This is the contact that a robot offers to its charging dock. It is touched several times a day for years, and it is in plain view on the robot's front.

- Current 7 A at up to 29 V, collected anywhere along its length by a sprung dock contact.
- It lies in a recess 102.8 mm wide, 11.6 mm high and 1 mm deep in a plastic plate. The recess floor is curved to 242.3 mm radius about an upright axis.
- Its face must stand proud of the plate.
- A 4.5 mm hole behind the middle of the recess is the only way through for fixing and for current. Nothing may show on the front.
- It must resist wear and tarnish from hands and cleaning.
- Two per robot, 3,000 a year.

Brass C260 conducts well, rolls without cracking and takes a welded stud, which fixes the strip and carries its current through the one hole with no screw head in front.

The blank is cut by laser and rolled to 242.3 mm inside radius, so that it lies flat on the recess floor and one stud in the middle is enough. At 102 x 11 mm it has 0.4 mm of play at each end and 0.3 mm above and below.

Sheet of 1.52 mm in a 1 mm recess leaves the face 0.5 mm proud. Current doesn't decide the thickness: 7 A through 11 x 1.52 = 16.7 mm² is only 0.4 A/mm².

Bare brass would tarnish under hands and cleaner, so the strip is nickel plated. The plating comes after the welding, which would otherwise burn it. Tumbling first takes the laser's burr off the edges that people touch.

CAD program (CadQuery, mm):

```python
"""Charging strip."""

import math
import cadquery as cq

THIN = 1.52
BASE_R = 240
SKIRT_LEAD = 3
SKIRT_CREST_R = BASE_R + SKIRT_LEAD
STRIP_W = 102
STRIP_H = 11
STRIP_SUNK = 1
CHARGE_R = SKIRT_CREST_R + 0.3
STRIP_BACK = CHARGE_R - STRIP_SUNK
STRIP_SPAN = 2 * math.degrees(math.asin(STRIP_W / 2 / (STRIP_BACK + THIN)))

strip = (
    cq.Workplane("XZ")
    .moveTo(STRIP_BACK + THIN / 2, 0)
    .rect(THIN, STRIP_H)
    .revolve(STRIP_SPAN, (0, 0, 0), (0, 1, 0))
    .rotate((0, 0, 0), (0, 0, 1), -90 - STRIP_SPAN / 2)
)

result = strip
```
